This half closes a small gearbox on the side away from the wheel. Depths count from the joint between the halves, x from the output axis, with the motor at negative x.

The output shaft passes through, 5.74 mm thick at depth 1.5 and 5.59 at 8.8. A gear that idles on it has its back at depth 1.3. At x -11.25 a fixed 2 mm pin reaches depth 7.1, or 0.5 more at its longest. On it a 14.2 mm gear turns at 3,900 rpm, with its back at depth 4.3; it is pushed this way and has gate marks 4.6 to 6.2 mm from its centre.

The motor is 20.1 mm round and 15.1 over flats, with its front at x -26.6 and a nose on it 6.1 mm across and 1.6 long, and a strap with a 3.4 mm window pulls it home from x -30.5. M3 screws at (-20.5, ±8.75) clamp with 170 N. Tapping screws 2 x 14 with 3.8 mm heads enter here at (-23.4, ±5.2) and may reach 7.7 mm into the other half, which has sockets at (8.2, ±8.4), 1.76 mm across at the mouth and 1.72 at 2 mm deep. Yearly need: 60,000.

Two gears and a pin meet this half at different depths, so each gets its own boss on one floor, in an ABS moulding 8.8 mm deep.

The shaft's boss ends at depth 1.45 and leaves the idling gear 0.15 mm. Its bore is 7.35 mm long. At 7.7 mm across, the boss still clears the 14.2 mm gear beside it by about 0.25 mm.

That gear's back runs on a ring from 6.6 to 8.6 mm across, inside the gate marks. The pin's own boss stops 0.15 mm lower, so it never rubs. Its bore has 0.04 mm of slip and a 0.6 mm funnel, since the pin must be found blind when the halves close. It goes 0.6 mm deeper than the nominal pin, which lets the longest one in.

The tapping screws' heads lie 1.8 mm deep in the outer face, so the screws reach 7 mm into the other half. Two ribs grip the motor's flat by 0.02 mm.

The part in build123d (millimetres):

```python
"""Inner case. The half that faces the middle of the robot; built seam down like the other, and turned over to meet it."""

from math import copysign, radians, tan
from build123d import *

UP = (Align.CENTER, Align.CENTER, Align.MIN)
DOWN = (Align.CENTER, Align.CENTER, Align.MAX)
DRAFT = 0.6  # mouldings, degrees
LEAN = tan(radians(DRAFT))
LEAD_IN = 0.3
ROOT_R = 0.4  # inside corners of mouldings
CASE_OUT = 10
CASE_IN = 8.8
CASE_W = 22.5
CASE_FRONT = -26.5
CASE_REAR = 11
CASE_R = 4.5
CASE_WALL = 1.3
MOUNT_X = -20.5
MOUNT_PITCH = 17.5
MOUNT_HOLE = 3.1
MOUNT_BOSS = 5.2
LUG_END, LUG_W, LUG_T = 16.3, 5.2, 3
LUG_HOLE_X, LUG_HOLE = 13.7, 2.6
NECK_END = -38.5
NECK_D = 23
CHEEK_END, CHEEK_W = -44.5, 10
HOOK_FACE, HOOK_L, HOOK_W, HOOK_H, HOOK_RAMP = -30.5, 4.2, 3, 2.3, 1.2
TIE_AT = (-23.4, 5.2)  # the two housing screws
TIE_BOSS = 4.2
TIE_CLEAR = 2.2
TIE_RECESS, TIE_RECESS_H = 4.1, 1.8
CORNER_AT, CORNER_CORE = (-24.2, 8.9), 1.8  # cored front corners
DOWEL_AT = (8.2, 8.4)  # moulded pegs between the halves
DOWEL_D, DOWEL_H, DOWEL_BOSS = 1.6, 2, 3.6
CRADLE_PLAY = 0.2  # round the motor's can; the halves close on its nose and on two ribs each
CRADLE_RIB_Y, CRADLE_RIB_W, CRADLE_GRIP = 4, 1, 0.02
SHAFT_PLAY = 0.15  # the output shaft in the housing, and the second gear on it
END_PLAY = 0.15
PIN_X = -11.25  # sets the centre distance of all three spur stages
PIN_D = 2
PIN_Z = -7.1
PIN_SLIP = 0.04
PIN_ROOM = 0.6  # beyond its end in the inner half, so that the longest pin of ISO 2338 lets the halves close
PIN_BOSS_D, PIN_FUNNEL = 4.4, 0.6
SHAFT_BOSS_D = 7.7
THRUST_RING = (6.6, 8.6)  # the crown gear's back runs on this ring of the inner half
CROWN_BACK = -4.3
SECOND_Z = (-1.3, 1)
OUTPUT_Z = (5.4, 8.3)
SHAFT_D = 5.4
SHAFT_OUT = 9
SHAFT_ENDS = (-CASE_IN - SHAFT_OUT, CASE_OUT + SHAFT_OUT)
MOTOR_D, MOTOR_FLATS = 20.1, 15.1
NOSE_D = 6.1


def both(x, y):
    return [(x, y), (x, -y)]


def flatted(d, flats, rotation=0):
    """A circle with two flats that face +x and -x."""
    with BuildSketch() as section:
        Circle(d / 2)
        Rectangle(flats, d + 1, rotation=rotation, mode=Mode.INTERSECT)
    return section.sketch


def case_outline(inset):
    with BuildSketch() as outline:
        with Locations(((CASE_FRONT + CASE_REAR) / 2, 0)):
            Rectangle(CASE_REAR - CASE_FRONT - 2 * inset, CASE_W - 2 * inset)
        fillet(outline.vertices().group_by(Axis.X)[-1], CASE_R - inset)
    return outline.sketch


def post(d, z0, z1):
    """A drafted round boss or core pin, d across at its tip z1 and wider at its root z0."""
    height = abs(z1 - z0)
    with BuildPart() as part:
        with Locations(Pos(0, 0, z0) * Rot(0 if z1 > z0 else 180, 0, 0)):
            Cone(d / 2 + height * LEAN, d / 2, height, align=UP)
    return part.part


def gear_room(depth):
    """The room for the gears in a housing half, less the bosses that stand in it."""
    floor = depth - CASE_WALL
    with BuildPart() as room:
        extrude(case_outline(CASE_WALL), amount=floor, taper=DRAFT)
        fillet(room.faces().sort_by(Axis.Z)[-1].edges(), ROOT_R)
        for at, d in [((MOUNT_X, MOUNT_PITCH / 2), MOUNT_BOSS), (TIE_AT, TIE_BOSS), (CORNER_AT, DOWEL_BOSS + 1), (DOWEL_AT, DOWEL_BOSS)]:
            with Locations(*both(*at)):
                add(post(d, floor, 0), mode=Mode.SUBTRACT)
    return room.solids().sort_by(SortBy.VOLUME)[-1]


def neck():
    """Half of the motor's cradle, with its cheek and the strap's hook."""
    with BuildPart() as room:
        with BuildSketch(Plane.YZ.offset(CASE_FRONT + 1)):
            add(flatted(MOTOR_D + CRADLE_PLAY, MOTOR_FLATS + CRADLE_PLAY, 90))
        extrude(amount=CHEEK_END - CASE_FRONT - 2)
    with BuildPart() as cradle:
        with BuildSketch():
            with Locations(((NECK_END + CASE_FRONT + 1) / 2, 0)):
                Rectangle(CASE_FRONT + 1 - NECK_END, CASE_W)
        extrude(amount=CASE_IN, taper=DRAFT)
        with BuildSketch(Plane.YZ):
            Circle(NECK_D / 2)
        extrude(amount=CHEEK_END, mode=Mode.INTERSECT)
        with BuildSketch(Plane.XY.offset(CASE_IN)):
            with Locations((NECK_END, 0)):
                RectangleRounded(2 * (NECK_END - CHEEK_END), CHEEK_W, 2)
        extrude(amount=(MOTOR_FLATS + CRADLE_PLAY) / 2 - CASE_IN)
        add(room.part, mode=Mode.SUBTRACT)
        # Two ribs bear on the motor's flat, so that the pinion can't lift out of the crown gear
        with BuildSketch(Plane.XY.offset(MOTOR_FLATS / 2 - CRADLE_GRIP)):
            with Locations(*both((CASE_FRONT + CHEEK_END) / 2, CRADLE_RIB_Y)):
                SlotOverall(CASE_FRONT - CHEEK_END - 4, CRADLE_RIB_W)
        extrude(amount=CRADLE_PLAY)
        with BuildSketch(Plane.XZ):
            Polygon((HOOK_FACE - HOOK_L, CASE_IN), (HOOK_FACE, CASE_IN), (HOOK_FACE, CASE_IN + HOOK_H),
                    (HOOK_FACE - HOOK_L + HOOK_RAMP, CASE_IN + HOOK_H), align=None)
        extrude(amount=HOOK_W / 2, both=True)
        # The face that the motor bears on leans with the core
        with BuildSketch(Plane.XZ):
            Polygon((CASE_FRONT, 0), (CASE_FRONT + 0.5, 0), (CASE_FRONT + 0.5, CASE_IN), (CASE_FRONT - CASE_IN * LEAN, CASE_IN), align=None)
        seat = extrude(amount=NECK_D / 2, both=True, mode=Mode.PRIVATE)
        add(seat & room.part)
    return cradle.part


def case_half(depth):
    """What both housing halves share; the seam lies on z = 0 and the outer face on z = depth."""
    with BuildPart() as half:
        extrude(case_outline(0), amount=depth, taper=DRAFT)
        fillet(half.faces().sort_by(Axis.Z)[-1].edges(), 0.4)
        add(neck())
        with BuildSketch():
            with Locations((CASE_REAR, 0)):
                RectangleRounded(2 * (LUG_END - CASE_REAR), LUG_W, 1.2)
        extrude(amount=LUG_T / 2)
        add(gear_room(depth), mode=Mode.SUBTRACT)
        with Locations((LUG_HOLE_X, 0)):
            Cylinder(LUG_HOLE / 2, LUG_T, mode=Mode.SUBTRACT)
        with Locations(*both(MOUNT_X, MOUNT_PITCH / 2)):
            add(post(MOUNT_HOLE, 0, depth), mode=Mode.SUBTRACT)
        with Locations(*both(*CORNER_AT)):
            add(post(CORNER_CORE, 0, depth - 2 * CASE_WALL), mode=Mode.SUBTRACT)
        with Locations((CASE_FRONT, 0)):
            Cylinder(NOSE_D / 2, 2 * CASE_WALL + 1, rotation=(0, 90, 0), mode=Mode.SUBTRACT)
    return half.part


def shaft_d(z):
    """The output shaft's diameter at z; with its draft it grows from each end towards the gear."""
    return SHAFT_D + 2 * LEAN * (SHAFT_ENDS[1] - z if z > OUTPUT_Z[0] else z - SHAFT_ENDS[0])


def bore(mouth, end, d_mouth, d_end=None, lead_in=LEAD_IN):
    """A bore along z that one core pin forms: it has a lead-in at its mouth, and never widens towards its end."""
    r, throat = d_mouth / 2, mouth + copysign(lead_in, end - mouth)
    with BuildPart() as hole:
        with BuildSketch(Plane.XZ):
            with BuildLine():
                Polyline((0, mouth), (r + lead_in, mouth), (r, throat), ((d_end or d_mouth) / 2, end), (0, end), close=True)
            make_face()
        revolve(axis=Axis.Z)
    return hole.part


def shaft_bore(mouth, end, way=1):
    """A running bore that follows the output shaft's taper; way is -1 in a piece that is turned over."""
    throat = mouth + copysign(LEAD_IN, end - mouth)
    return bore(mouth, end, shaft_d(way * throat) + SHAFT_PLAY, shaft_d(way * end) + SHAFT_PLAY)


floor, shaft_boss, ring = CASE_IN - CASE_WALL, END_PLAY - SECOND_Z[0], -CROWN_BACK
with BuildPart() as case:
    add(case_half(CASE_IN))
    add(post(SHAFT_BOSS_D, floor, shaft_boss))
    add(shaft_bore(shaft_boss, CASE_IN, way=-1), mode=Mode.SUBTRACT)
    with Locations((PIN_X, 0)):
        add(post(THRUST_RING[1], floor, ring))
        add(post(THRUST_RING[0], ring, floor), mode=Mode.SUBTRACT)
        add(post(PIN_BOSS_D, floor, ring + END_PLAY))
        add(bore(ring + END_PLAY, PIN_ROOM - PIN_Z, PIN_D + PIN_SLIP, lead_in=PIN_FUNNEL), mode=Mode.SUBTRACT)
    # Screw heads lie sunk in the outer face
    with Locations(*[(*p, floor) for p in both(*TIE_AT)]):
        Cylinder(TIE_RECESS / 2 + 0.8, TIE_RECESS_H, align=DOWN)
    with Locations(*both(*TIE_AT)):
        add(post(TIE_CLEAR, 0, CASE_IN), mode=Mode.SUBTRACT)
    with Locations(*[(*p, CASE_IN) for p in both(*TIE_AT)]):
        Cylinder(TIE_RECESS / 2, TIE_RECESS_H, align=DOWN, mode=Mode.SUBTRACT)
    with Locations(*both(*DOWEL_AT)):
        Cylinder(DOWEL_D / 2, DOWEL_H, align=DOWN)
    chamfer(case.edges().group_by(Axis.Z)[0], LEAD_IN)

result = case.part
```
